A removable cross brace stiffens each deck opening of a cargo drone. Every end of a brace is screwed to a lug beside a 10 × 10 mm carbon bar, which runs along the inside of the fuselage's flank. This is that lug.

Distances are from the screw's axis, outward to the flank:
- The bar's near side stands at 11.6 mm and the flank at 21.8 mm.
- The brace's eye, 14 mm across and 2.66 mm thick, rests on the lug level with the bar's underside.
- An M5 × 10 screw comes from above. There is no room to hold a nut.
- The brace pulls or pushes with 320 N, at 61° to the outward direction.
- The bar must not be drilled.
- Cables are lowered through the opening, so nothing may reach more than 10 mm inward of the axis.
- 3,600 a year.

The bar can't be drilled, so the lug is bonded. It runs 28 mm along the bar and lies under its full 10 mm width. 320 N over about 280 mm² is 1.1 MPa of mean shear. Its outer edge is bonded to the flank as well.

With no room for a nut, the lug carries the thread itself. I cut it by laser from 6.35 mm 6061 plate, then drill and tap it M5. The screw has 7.3 mm left under the brace, so it fills the whole thread.

From the bar the outline narrows to a rounded nose, 7 mm inward of the axis. That supports nearly all of the brace's eye and leaves 3 mm to the cables' room. The lug is anodised.

The model, in build123d:

```python
"""Brace lug. Bonded under an upper longeron (the carbon bar) and to the flank.
X runs outward from the fuselage's middle and Z up from its seam: the screw's axis stands at X = 76, the lug's top at Z = 70"""

import math
from build123d import *

HALF_W = 100
FLANK_WALL = 1.5
FLANK_DRAFT = math.tan(math.radians(0.6))  # inside only
LONGERON = 10
LONGERON_Z = 75
BRACE_X = 76
BRACE_EYE = 14
BRACE_LUG = (28, 6.35)  # length on the longeron, thickness
X, Y, Z = Vector(1, 0, 0), Vector(0, 1, 0), Vector(0, 0, 1)
BOTH = (-1, 1)
UP, CUT = (Align.CENTER, Align.CENTER, Align.MIN), Mode.SUBTRACT


def seat(x, y, z, out=Z):
    """Where a screw's head bears; its Z points out of the work."""
    return Plane((x, y, z), x_dir=Y if abs(out.X) > 0.9 else X, z_dir=out).location


def sunk(seats, depth):
    return [s * Pos(0, 0, -depth) for s in seats]


def outline(*corners):
    """A face through corners (u, v), or (u, v, radius)."""
    spots, bends = [Vector(*c[:2]) for c in corners], []
    for k, (spot, corner) in enumerate(zip(spots, corners)):
        back, on = ((spots[(k + s) % len(spots)] - spot).normalized() for s in BOTH)
        half, radius = math.radians(back.get_angle(on)) / 2, sum(corner[2:])
        reach = radius / math.tan(half)
        bends.append([spot + back * reach, spot + (back + on).normalized() * (radius / math.sin(half) - radius), spot + on * reach] if reach > 1e-4 else [spot])
    edges = []
    for bend, following in zip(bends, bends[1:] + bends):
        edges += [Edge.make_three_point_arc(*bend)] if len(bend) > 1 else []
        edges.append(Edge.make_line(bend[-1], following[0]))
    face = Face(Wire(edges))
    return face if face.normal_at().Z > 0 else -face


def prism(face, axis, start, end, mode=Mode.ADD):
    """Extrudes an outline between two places on an axis: X takes (y, z), Y takes (x, z), Z takes (x, y)."""
    plane = {"X": Plane.YZ.offset(start), "Y": Plane.XZ.offset(-end), "Z": Plane.XY.offset(start)}[axis]
    extrude(plane * face, end - start, dir=plane.z_dir, mode=mode)


def drill(seats, d, depth, above=0.0, mode=CUT):
    with Locations(*sunk(seats, depth)):
        Cylinder(d / 2, depth + above, align=UP, mode=mode)


def inner_flank(z):
    return HALF_W - FLANK_WALL - abs(z) * FLANK_DRAFT


LONGERON_OUT = round(inner_flank(LONGERON_Z + LONGERON / 2) - 0.05, 1)
BRACE_Z = LONGERON_Z - LONGERON / 2

(l, t), face, nose = BRACE_LUG, round(inner_flank(BRACE_Z) - 0.05, 1), BRACE_EYE / 2
with BuildPart() as lug_:
    prism(outline((face, -l / 2), (face, l / 2), (LONGERON_OUT - LONGERON, l / 2, 3), (BRACE_X - nose, nose - 2, 5), (BRACE_X - nose, 2 - nose, 5), (LONGERON_OUT - LONGERON, -l / 2, 3)), "Z", BRACE_Z - t, BRACE_Z)
    drill([seat(BRACE_X, 0, BRACE_Z)], 5, t)

result = lug_.part
```
